A trolley on a greenhouse pipe measures its travel with a small wheel pressed up against the pipe's underside. An arm carries the wheel's encoder and lets it follow the pipe, swinging 1.5 degrees each way.

Datum: the wheel's axis, where it crosses the arm's face toward the trolley; x along the pipe, y up, z away from the trolley.
- Pivot: a 16 mm steel pin at x = -90, y = 18.5, parallel to the wheel's axis and welded to the arm.
- Encoder: on the outer side, flange 104 x 80 mm, two M4 screws at x = ±43, shaft 10 mm.
- Spring: upright, 16 mm across, at x = 90, z = 36. It pushes up with 16 N at y = 7.5, and an M10 bolt runs through it.
- The wheel should press on the pipe with 20 to 30 N.
- The trolley's side plate is 1 mm behind the arm.
- 20 a year; wet air.

The spring stands 180 mm from the pivot and the wheel 90 mm, so 16 N becomes 32 N at the wheel. Arm, encoder and wheel weigh about 0.8 kg, which leaves some 24 N on the pipe.

Since the spring stands beside the arm's plane, the arm needs a shelf over it. One bend makes that: a 40 mm wide tab folds outward, its underside at y = 7.5, with a 12.5 mm hole that lets the M10 bolt pass freely as the arm swings.

The forces are small, so plain S235 does. I take it 4.76 mm thick because the M4 threads then have nearly seven turns and the pin has a firm weld. It is laser-cut, tapped and bent, and the pin is welded in before any zinc goes on, since welding through zinc gives off harmful fumes and leaves the joint bare. Then the whole is electro-galvanised; hot-dip zinc would clog the M4 threads and thicken the pin.

The shaft passes through a 66 mm opening, with 9 mm of steel left above and below it. The pivot's eye is 36 mm across.

CAD program (build123d, mm):

```python
"""Encoder arm."""

import math
from build123d import *

SKIN = 0.91
T12 = 1.21
T15 = 1.52
T2 = 1.9
T3 = 3.04
T5 = 4.76
BEND_R = {SKIN: 2, T12: 2, T15: 2, T2: 2, T3: 4, T5: 6}
PIPE_D = 51
CHEEK_X = 30
GAUGE_D = 64
GAUGE_Z = -(PIPE_D + GAUGE_D) / 2
GAUGE_Y = 215
GAUGE_SCREWS = (-43, 43)
GAUGE_PIVOT_Y = 305
PIVOT_Z = -39
PIVOT_D = 16
BUSH_LIP = 1
ARM_X = CHEEK_X + T5 + BUSH_LIP
SPRING_AT = (72, 125)
SPRING_TOP = -50


def outline(points, r=0, plane=Plane.XY):
    """A polygon, its corners rounded."""
    with BuildSketch(plane) as sketch:
        with BuildLine():
            Polyline(*points, close=True)
        make_face()
        if r:
            fillet(sketch.vertices(), r)
    return sketch.sketch


def holes(d, points):
    with Locations(*points):
        Circle(d / 2, mode=Mode.SUBTRACT)


def setback(t, angle=90, outside=False):
    """From the start of a bend to the corner in which its inner, or outer, faces would meet."""
    return (BEND_R[t] + t * outside) * math.tan(math.radians(angle / 2))


def fold(plane, at, out, width, t, angle=90):
    """Bends the sheet that lies on plane upward, along the edge through at; gives the plane of the flange, its y running outward."""
    start, up = plane.from_local_coords(at), plane.z_dir
    along = (plane.x_dir * out[0] + plane.y_dir * out[1]).cross(up)
    hinge = Axis(start + up * (t + BEND_R[t]), along)
    with BuildSketch(Plane(start + up * (t / 2), along, along.cross(up))) as section:
        Rectangle(width, t)
    revolve(section.sketch, hinge, angle)
    normal = up.rotate(Axis((0, 0, 0), along), angle)
    return Plane(hinge.position - normal * (t + BEND_R[t]), along, normal)


def flat(plane, points):
    """Where points of the piece lie in a sketch on plane."""
    return [(p.X, p.Y) for p in (plane.to_local_coords(Vector(p)) for p in points)]


def encoder_holes():
    holes(GAUGE_D + 2, [(0, 0)])
    holes(4, [(x, 0) for x in GAUGE_SCREWS])


pivot = GAUGE_PIVOT_Y - GAUGE_Y
tab_x = GAUGE_Y - SPRING_AT[1]
height = GAUGE_Z
waist = 42
cut_holes = encoder_holes

rise, tab_y = PIVOT_Z - height, SPRING_TOP - height - setback(T5)
with BuildPart() as arm:
    with BuildSketch():
        add(outline([(-pivot, rise - 18), (-waist / 2, -waist), (waist / 2, -waist), (tab_x + 20, tab_y - 26), (tab_x + 20, tab_y), (tab_x - 20, tab_y), (tab_x - 20, tab_y - 8), (tab_x - 28, tab_y - 8),
                     (waist + 14, 12), (waist / 2, waist), (-waist / 2, waist), (-pivot, rise + 18)]))
        with Locations((-pivot, rise)):
            Circle(18)
        cut_holes()
        holes(PIVOT_D + 0.3, [(-pivot, rise)])
    extrude(amount=T5)
    with BuildSketch(tab := fold(Plane.XY, (tab_x, tab_y), (0, 1), 40, T5)) as sketch:
        Rectangle(40, 42, align=(Align.CENTER, Align.MIN))
        fillet(sketch.vertices().group_by(Axis.Y)[-1], 8)
        holes(12.5, flat(tab, [(tab_x, 0, SPRING_AT[0] - ARM_X)]))
    extrude(amount=T5, dir=tab.z_dir)

result = arm.part
```
